The underside of a small sweeping wheel is open between its spokes, and felt fluff and sand from tennis courts get through to its bearing. Design a cover for it that turns with the wheel. The wheel's flat underside is 89 mm across; the open part reaches from 32 to 72 mm diameter. In the middle, flush with the underside, lies a bearing: its outer ring, 18 to 24 mm, turns with the wheel, and its inner ring stands still. A fixed housing lies 3 mm below the wheel, with a central nose up to 18.6 mm across that reaches up to the bearing. The wheel turns at 240 rpm, and its small motor has no torque to spare for rubbing. 200 a year, used outdoors.

With no torque to spare, the cover has to work as a narrow gap and not as a rubbing seal. A flat ring does this, cut by laser from EPDM sheet, which stands sun and weather and gives way if a grain gets caught.

It is 78 mm outside, so it overlaps the 72 mm opening by 3 mm all round for glue. The 20 mm bore covers the joint round the bearing's outer ring, yet stays clear of the still inner ring and of the nose. At 2 mm thick, it leaves 1 mm above the housing, which keeps out most fluff without touching. Fine dust can still pass, so this is protection for dry courts only.

CAD program (CadQuery, mm):

```python
"""Dust ring."""

import cadquery as cq

DUST_RING = (78, 20, 2)

result = (
    cq.Workplane("XY")
    .circle(DUST_RING[0] / 2)
    .circle(DUST_RING[1] / 2)
    .extrude(DUST_RING[2])
)
```
